In a small drone the battery lies under a plastic deck, and a video circuit board lies on top of it. A window in the deck, 10 × 12.5 mm, leaves the board's soldered underside facing the battery's foil pouch. Something has to keep the two apart.

Positions are from the body's centre, y toward the rear.

- The window is centred at y −1.5 mm. The board lies 1 mm above the deck's underside.
- A foam pad on the battery, 16 × 21 mm, centred at y 1 mm, presses the part up against the deck.
- Battery leads rise through a hole that starts at y −10.8 mm and runs forward; leave it open.
- Snap hooks stand at x ±9 mm and bend inward by up to 0.45 mm.
- The part must not sag into the window or be pierced by solder points.
- 200,000 a year.

Keeping solder points off a foil pouch takes a tough film that doesn't conduct. PET is both, and die cutting suits a flat piece.

The sheet is 16.6 × 22 mm and shares the foam pad's centre, so it overlaps the pad by 0.3 mm at the sides and 0.5 at the ends. It covers the window with more than 2 mm to spare on every side. Its front edge lies at y −10, 0.8 mm short of the hole for the leads. Its sides end at x ±8.3, which leaves the hooks their 0.45 mm of travel.

At 0.25 mm it is stiff enough to bridge the 10 mm window under soft foam, and the millimetre of air above it stays open. The corners are rounded to 1 mm, so they don't dig into the pouch.

The model, in FreeCAD:

```python
"""Insulating sheet, drawn about its own centre, which lies at y 1 from the body's centre. Its underside, on the foam pad, is z = 0."""

import FreeCAD as App
import Part
from FreeCAD import Vector

SHEET_W = 16.6
SHEET_L = 22
SHEET_T = 0.25
PAD_R = 1
width = SHEET_W
length = SHEET_L
thickness = SHEET_T

sheet = Part.makeBox(width, length, thickness, Vector(-width / 2, -length / 2, 0))
corners = [e for e in sheet.Edges if e.BoundBox.ZLength > thickness / 2]
sheet = sheet.makeFillet(PAD_R, corners)

result = sheet
Part.show(result)
```
